In a small DC motor, each of two carbon brushes is pushed by a coil spring, 4.4 mm across, and this part is what the spring pushes against. It also joins the brush's pigtail, a 0.5 mm² motor lead and a capacitor's wire, and carries up to 5 A, with brief surges of 10 A. It stands in a slot of the plastic brush card: 7.3 x 1.3 mm at the mouth, about 7.1 x 1.1 mm at the floor, and 9.3 mm deep. The spring's axis is 5 mm above that floor. A steel ring of the motor begins 14.9 mm above the floor, so nothing may reach that far. Yearly need: 400,000.

Three wires have to be soldered to it, and it has to conduct, so it is brass C260. As a flat blank it needs only stamping, then tumbling to take off the burrs.

The blank is 7 mm wide and 1 mm thick, which drops into the tapered slot with little play and is bonded there. The spring holds it against the slot's back.

At 14.4 mm high it stands 5.1 mm out of the slot and stays 0.5 mm below the steel ring. A 2 mm hole in that free part takes the wires; its centre is 11.8 mm above the foot, so solder stays clear of the plastic. Beside the hole 5 mm² of brass remain, or 1 A/mm² at 5 A. The corners are rounded to 0.8 mm, which helps it into the slot.

CAD program (build123d, mm):

```python
"""Brush terminal."""

from build123d import *

TERMINAL_W = 7
TERMINAL_H = 14.4
TERMINAL_T = 1


def outline(*corners):
    """A closed sketch through corners (u, v) or (u, v, radius)."""
    if sum(a[0] * b[1] - a[1] * b[0] for a, b in zip(corners, corners[1:] + corners[:1])) < 0:
        corners = corners[::-1]
    with BuildSketch() as sketch:
        Polygon(*[c[:2] for c in corners], align=None)
        for u, v, radius in (c for c in corners if len(c) == 3):
            fillet(sketch.vertices().sort_by_distance((u, v, 0))[0], radius)
    return sketch.sketch


def span(u0, u1, v0, v1, radius=None):
    """A rectangle between its four sides."""
    return outline(*[(u, v, radius) if radius else (u, v) for u, v in ((u0, v0), (u1, v0), (u1, v1), (u0, v1))])


def discs(d, *centres):
    with BuildSketch() as sketch:
        with Locations(*centres or [(0, 0)]):
            Circle(d / 2)
    return sketch.sketch


TERMINAL_EYE = (2, TERMINAL_H - 2.6)  # diameter, and height above the foot

with BuildPart() as terminal:
    with BuildSketch():
        add(span(-TERMINAL_W / 2, TERMINAL_W / 2, 0, TERMINAL_H, 0.8))
        add(discs(TERMINAL_EYE[0], (0, TERMINAL_EYE[1])), mode=Mode.SUBTRACT)
    extrude(amount=TERMINAL_T)

result = terminal.part
```
